A chiller's steel bath hangs above mains electrics and holds liquid down to −20 °C in rooms up to 30 °C; this part, 2,000 a year, keeps heat out and stops condensation dripping. From the bath's middle and its lip's top, the bath is 232 x 252 mm outside with 36 mm corners and 151 mm deep with a 13 mm floor radius, and its 1 mm lip, 274 x 294 mm, joins the wall in a 5 mm radius; under the lip, screws at (±42, ±140) and (±130, −80, 0 and 80) end within 7 mm in 8 mm nuts. Straight down through the floor come 10 mm pipes at (±92, 70), a fitting with a 14 mm collar, 2 mm thick, on an 8 mm shank at (60, 102) and a 14 mm pipe at (92, 96), and there is room for 139 mm to each side (136 mm at 63 mm down), 154 mm forward and 175 mm down.

Heat and condensation both call for a thick layer without gaps, so the jacket is one piece, foamed in a closed mould. Its sides are 20 mm thick at the lip and about 18 mm at the bottom, because the outside tapers 0.6° to leave the mould; the floor is 20 mm. With foam of 0.033 W/mK, the leak is 0.033 x 0.20 m² x 50 K / 0.019 m = 17 W. The sides start 136 mm from the middle, and the taper brings them 0.6 mm inside the limit at 63 mm down.

The cavity copies the bath, including the radius under the lip, so that the foam can be bonded all over. A gap there would let damp air reach the cold wall.

All pipes point straight down, so the jacket slides on from below. Its holes start at 8, 10 and 14 mm and widen by 0.4 mm towards the bath. The hole for the fitting is 8 mm, like the shank, and only its top 2 mm are 14 mm wide, for the collar. A 14 mm hole right through would leave a gap of 3 mm round the shank, 18 mm deep and open below, where damp air reaches cold steel and water can drip. The hose barbs at the fitting's end, 9.4 mm across, squeeze through the foam, and the adhesive fills what play they leave. Ten tapered pockets in the top edge take the nuts and end at least 1 mm beyond the screws.

CAD program (build123d, mm):

```python
"""Bath jacket. Bonded to the bath all over, up to its lip, so that no room air reaches the cold wall."""

from math import radians, tan
from build123d import *

SKIN, SHEET, PLATE = 1, 1.5, 2  # sheet thicknesses
DRAFT = 1
DECK_Z = 420
BATH_W, BATH_D, BATH_H, BATH_R, BATH_Y = 230, 250, 150, 35, 270
BATH_LIP, BATH_FLOOR_R, BATH_LIP_R, JACKET = 22, 12, 5, 20
GASKET_SET = 1.6
BATH_Z = DECK_Z - SHEET - GASKET_SET
COIL_D = 10
COIL_R = 92
TAIL_Y = 340
DRAIN_X = 60
DRAIN_Y = 372
OVERFLOW_AT = (92, 366)
PIPE_D = 14
SHANK_D, COLLAR_D, COLLAR_T = 8, 14, 2  # of the fitting in the bath's floor
UP = (0, 0, 1)
AFT = (0, 1, 0)
RIGHT = (1, 0, 0)
STANDING = (Align.CENTER, Align.CENTER, Align.MIN)
CUT = Mode.SUBTRACT


def level(z):
    return Plane.XY.offset(z)


def facing(way, points):
    return [Plane(p, x_dir=AFT if way[0] else RIGHT, z_dir=way).location for p in points]


BATH_X = BATH_W / 2 + 15
BATH_SCREWS = facing(UP, [(x, BATH_Y + y, DECK_Z) for x in (-42, 42) for y in (-BATH_D / 2 - 15, BATH_D / 2 + 15)]
                     + [(x, BATH_Y - 80, DECK_Z) for x in (-BATH_X, BATH_X)])
CARRIER_SCREWS = facing(UP, [(x, BATH_Y + y, DECK_Z + PLATE) for x in (-BATH_X, BATH_X) for y in (0, 80)] + [(BATH_X, 430, DECK_Z + PLATE)])
BATH_HOLES = BATH_SCREWS + [p * Pos(0, 0, -PLATE) for p in CARRIER_SCREWS[:4]]


def cones(places, d, height, draft=DRAFT, mode=Mode.ADD):
    """Round bosses or cores of diameter d at their places, growing with the draft along z."""
    with Locations(*places):
        Cone(d / 2, d / 2 + height * tan(radians(draft)), height, align=STANDING, mode=mode)


def cup_form(width, depth, corner, height, slope, floor_r, lip, lip_r, sheet=0):
    """The punch of a drawn cup with these inside sizes at its mouth, or the room in its die; the lip's top lies on z = 0."""
    grow = sheet * tan(radians(45 - slope / 2))
    with BuildPart() as form:
        with BuildSketch(level(-sheet)):
            RectangleRounded(width + 2 * grow, depth + 2 * grow, corner + grow)
        extrude(amount=-height, taper=slope)
        fillet(form.faces().sort_by(Axis.Z)[0].edges(), floor_r + sheet)
        with BuildSketch(level(-sheet)):
            RectangleRounded(width + 2 * lip + 10, depth + 2 * lip + 10, corner + lip + 5)
        extrude(amount=10)
        fillet(form.faces().filter_by(Plane.XY).sort_by(Axis.Z)[1].inner_wires()[0].edges(), lip_r + SKIN - sheet)
    return form.part


TAILS = facing(UP, [(x, TAIL_Y - BATH_Y, -BATH_H) for x in (-COIL_R, COIL_R)])
BATH_OUTLET = Pos(DRAIN_X, DRAIN_Y - BATH_Y, -BATH_H)
BATH_OVERFLOW = Pos(*OVERFLOW_AT, -BATH_H) * Pos(0, -BATH_Y)
BATH = Pos(0, BATH_Y, BATH_Z)
BATH_CUP = BATH_W, BATH_D, BATH_R, BATH_H, 0, BATH_FLOOR_R, BATH_LIP, BATH_LIP_R


def jacket_block():
    with BuildPart() as solid:
        with BuildSketch(level(-SKIN)):
            RectangleRounded(BATH_W + 2 * (SKIN + JACKET), BATH_D + 2 * (SKIN + JACKET), BATH_R + SKIN + JACKET)
        extrude(amount=-BATH_H - JACKET, taper=0.6)
        fillet(solid.faces().sort_by(Axis.Z)[0].edges(), BATH_FLOOR_R + SKIN)
    return solid.part


with BuildPart() as jacket:
    add(jacket_block())
    add(cup_form(*BATH_CUP, SKIN), mode=CUT)
    for places, d in ((TAILS, COIL_D), ([BATH_OUTLET], SHANK_D), ([BATH_OVERFLOW], PIPE_D)):
        cones([p * Pos(0, 0, -JACKET - 2) for p in places], d, JACKET + 4, 0.6, CUT)
    cones([BATH_OUTLET * Pos(0, 0, -SKIN - COLLAR_T)], COLLAR_D, COLLAR_T + 2, 0.6, CUT)  # for the fitting's collar
    cones([BATH.inverse() * p * Pos(0, 0, -11) for p in BATH_HOLES], 5.5, 8, 13, CUT)  # for nuts and screws

result = jacket.part
```
